Each moving contact in a 125 A switch is a copper bridge, 33 mm long, which a spring must press on to two fixed contacts. These lie under the bridge's ends, from 10 to 16.5 mm either side of its middle. The spring works between the bridge's back and the roof of a moulded pocket, 4.55 mm apart when open and 4.05 mm when closed. The roof reaches only 8 mm either side of the middle. It has a groove 6.4 mm wide along the bridge, with a ridge 0.5 mm high across its middle. We want roughly 25 N open and 40 N closed, never above 50 N. Arcs burn at the bridge's leading edge, and the part gets warm. 240,000 are needed each year.

There is barely 4 mm of height but nearly 30 mm of length, which suits a leaf and not a coil. I form it on a multi-slide from stainless strip, 6 x 0.5 mm, sheared at its own width so there is no waste at the sides.

The leaf is shaped like an M. Its two crests bear on the roof 3.1 mm from the middle, well within the 8 mm available. Its feet press on the bridge 13.15 mm out, almost exactly over the middle of each contact, so the force goes straight through. Between the crests the leaf dips 0.67 mm, and the roof's ridge sits in that dip and stops it creeping along. The tips turn up so that they don't dig into the copper.

At 42 N closed, each leg carries 21 N on a 10 mm arm: 210 Nmm / 0.25 mm³ = 840 MPa, which hard-rolled 301 bears.

The model shows the leaf free, 5.25 mm high. Formed to the open pocket's 4.55 mm, it would not press at all when open, and with only 17 N when closed. Its rate is about 35 N/mm, so the free shape is 25 / 35 = 0.7 mm higher than the pocket: the legs fall at 28° instead of 24°. That gives 25 N open and, 0.5 mm further on, 42 N closed.

The model, in OpenSCAD:

```openscad
// Contact spring. A leaf like an M: its crests bear on the pocket's roof, and its feet on the bridge's back, over the contacts and out of the arc's way.
// Drawn free, with its feet at z = 0; the pocket presses it 0.7 mm lower when open, and 1.2 mm when closed.

$fn = 96;

LEAF_W = 6;
LEAF_T = 0.5;
LEAF_R = 2;
LEAF_DIP = 15;
LEAF_FALL = 28;  // at 24 it would only fill the open pocket, and not press
LEAF_RISE = 2;
LEAF_LEG = 9;
LEAF_TIP = 0.8;
LEAF_PATH = [[LEAF_DIP, LEAF_RISE], [-LEAF_DIP - LEAF_FALL, LEAF_LEG], [LEAF_FALL + LEAF_DIP, LEAF_TIP]];  // from the middle: a bend, then a straight
LEAF_MID = LEAF_R + LEAF_T / 2;
LEAF_HEIGHT = LEAF_T + 2 * LEAF_MID * (1 - cos(LEAF_FALL)) + LEAF_LEG * sin(LEAF_FALL);

dip = 2 * LEAF_MID * (1 - cos(LEAF_DIP)) + LEAF_RISE * sin(LEAF_DIP);

// Points [x, y, heading] along the leaf's middle line, from bend i on
function leaf_line(at, way, i = 0) =
    i == len(LEAF_PATH) ? [[at.x, at.y, way]] :
    let (
        angle = LEAF_PATH[i][0],
        straight = LEAF_PATH[i][1],
        r = sign(angle) * LEAF_MID,
        steps = ceil($fn * abs(angle) / 360),
        arc = [for (k = [0:steps]) let (a = way + angle * k / steps)
            [at.x + r * (sin(a) - sin(way)), at.y + r * (cos(way) - cos(a)), a]],
        end = arc[steps]
    )
    concat(arc, leaf_line([end.x + straight * cos(end.z), end.y + straight * sin(end.z)], end.z, i + 1));

// The point at distance d to the left of the middle line
function beside(p, d) = [p.x - d * sin(p.z), p.y + d * cos(p.z)];

module leaf_profile() {
    half = leaf_line([0, LEAF_HEIGHT - LEAF_T / 2 - dip], 0);
    last = len(half) - 1;
    line = concat([for (i = [last:-1:1]) [-half[i].x, half[i].y, -half[i].z]], half);
    polygon(concat(
        [for (p = line) beside(p, -LEAF_T / 2)],
        [for (i = [len(line) - 1:-1:0]) beside(line[i], LEAF_T / 2)]
    ));
}

module leaf() {
    rotate([90, 0, 90])
        linear_extrude(height = LEAF_W, center = true)
            leaf_profile();
}

leaf();
```
